Design the stop on which a bench's seat comes to rest at its lowest setting. It sits on a level steel plate, a flat oval 80 x 40 mm, with an M10 thread at its centre. The seat's steel underside must come to rest level, 15 mm above that plate.

If the user has left the seat's lock open, a heavy sitter on the front edge puts 2,450 N on the stop. The seat may also be dropped on it, and this shouldn't clang or chip paint. Sweat and dust get at it.

Steel landing on steel suggests rubber, moulded to the 15 mm height that the seat needs. The block is 40 x 40 mm, as wide as the plate is deep.

One countersunk M10 screw holds it. The head's seat starts 4 mm below the top face, so the rubber can squash before the seat's steel meets the screw. Under the 90 degree countersink an 11 mm hole clears the thread.

The section round the screw head is about 1,190 mm², so 2,450 N gives 2.1 MPa. Whether the 4 mm are enough at that pressure has to be tested.

The upright edges are rounded at 4 mm and the top ones at 2 mm. The shape has no undercut, so a simple compression mould releases it.

CAD program (FreeCAD, mm):

```python
"""Bumper."""

import FreeCAD as App
import Part
from FreeCAD import Vector

M10_HOLE = 11
BUMPER, BUMPER_SINK = (40, 15), 4
SINK_D = 2.24  # ISO 10642 head, times the thread

width, height = BUMPER
body = Part.makeBox(width, width, height, Vector(-width / 2, -width / 2, 0))
upright = [e for e in body.Edges if abs(e.tangentAt(e.FirstParameter).z) > 0.99]
body = body.makeFillet(4, upright)
top = [e for e in body.Edges if e.BoundBox.ZMin > height - 0.01]
body = body.makeFillet(2, top)

# Screw hole with a 90 degree countersink below the sink, as a half section
hole_r = M10_HOLE / 2
sink_r = 10 * SINK_D / 2
sink_z = height - BUMPER_SINK
profile = Part.makePolygon(
    [
        Vector(0, 0, -1),
        Vector(hole_r, 0, -1),
        Vector(hole_r, 0, sink_z - (sink_r - hole_r)),
        Vector(sink_r, 0, sink_z),
        Vector(sink_r, 0, height + 1),
        Vector(0, 0, height + 1),
        Vector(0, 0, -1),
    ]
)
hole = Part.Face(profile).revolve(Vector(0, 0, 0), Vector(0, 0, 1), 360)

result = body.cut(hole)
Part.show(result)
```
